- Joins a cart's screen head to the top of its sheet-steel mast.
- Datum: the middle of the head's flat back, which leans 25° from upright.
- The mast is a channel of 1.5 mm sheet, 150 mm wide. Its top is cut to the same slope, 3 mm behind this plane. There its front face lies 68 mm below the datum and its rear face 53 above.
- The head has four 5.5 mm holes, 58 mm either side, 40 below and 22 above. M5 screws are driven from inside the head, with nobody holding a nut.
- Cables pass through an opening in the head's back, 72 mm wide from 64 mm below the datum up to 18 below. From 64 below down to the head's lower edge it is 128 wide.
- Load: a 250 N blow on a stop button on top of the head, 25 mm in front of this plane and 44 to one side.
- 300 a year.

The plate closes the mast's sloping cut, so it takes that outline's size, 150 x 121 mm, set 2 mm higher up the slope. Its side edges lie on the channel's side walls and are welded there.

A slot 76 mm wide runs in from the lower edge to 16 mm below the datum. It leaves 2 mm round the narrow part of the head's own opening, so the cables there touch the head's moulded edge and not steel. Only the plate's lowest 2 mm stands bare, in the wide part.

The blow tips the head with 250 N x 25 mm = 6.3 N m. Over the 62 mm between screw rows that is 100 N, of which the nearer screw takes about 90, 17 mm from the mast's side wall. Over a 30 mm strip of 3 mm S235 it makes some 34 MPa.

A thread cut in 3 mm would have under four turns. So the holes are 6.4 mm, for self-clinching M5 nuts pressed in from the mast's side, which need no spanner. The plate is laser cut flat and coated with the mast.

CAD program (FreeCAD, mm):

```python
"""Head plate. The origin lies on its mast side, 3 mm behind the datum; +y runs up the slope and +z toward the head."""

import math

import FreeCAD as App
import Part
from FreeCAD import Vector

SIDES = (1, -1)  # left, right
CLINCH = {3: (4.2, 6.3, 1.5), 4: (5.4, 7.9, 2), 5: (6.4, 8.7, 2), 6: (8.7, 11, 4)}  # self-clinching nuts: hole, outside, height


def both(*spots):
    """Each (x, y) on the left side and on the right."""
    return [(side * x, y) for side in SIDES for x, y in spots]


SHEET = 3
MAST_W = 150
HEAD_SCREWS, HEAD_PLATE_Y = both((58, -40), (58, 22)), (-66, 55)
HEAD_WAY_W = 72
HEAD_WAY_Y = -18


def rounded(*corners):
    """A polygon of (x, y) or (x, y, radius) corners."""
    points = [Vector(corner[0], corner[1], 0) for corner in corners]
    stops = []
    for i, (corner, point) in enumerate(zip(corners, points)):
        if len(corner) == 2:
            stops.append((point,))
            continue
        radius = corner[2]
        back = (points[i - 1] - point).normalize()
        ahead = (points[(i + 1) % len(points)] - point).normalize()
        half = back.getAngle(ahead) / 2
        reach = radius / math.tan(half)
        middle = point + (back + ahead).normalize() * (radius / math.sin(half) - radius)
        stops.append((point + back * reach, middle, point + ahead * reach))

    edges = []
    for previous, stop in zip(stops[-1:] + stops[:-1], stops):
        edges.append(Part.LineSegment(previous[-1], stop[0]).toShape())
        if len(stop) == 3:
            edges.append(Part.Arc(*stop).toShape())
    return Part.Face(Part.Wire(edges))


x, way, (low, high) = MAST_W / 2, HEAD_WAY_W / 2 + 2, HEAD_PLATE_Y
plate = rounded((-x, low), (-way, low), (-way, HEAD_WAY_Y + 2, 8), (way, HEAD_WAY_Y + 2, 8), (way, low), (x, low), (x, high, 3), (-x, high, 3)).extrude(Vector(0, 0, SHEET))
for screw_x, screw_y in HEAD_SCREWS:
    plate = plate.cut(Part.makeCylinder(CLINCH[5][0] / 2, SHEET + 2, Vector(screw_x, screw_y, -1)))

result = plate
Part.show(result)
```
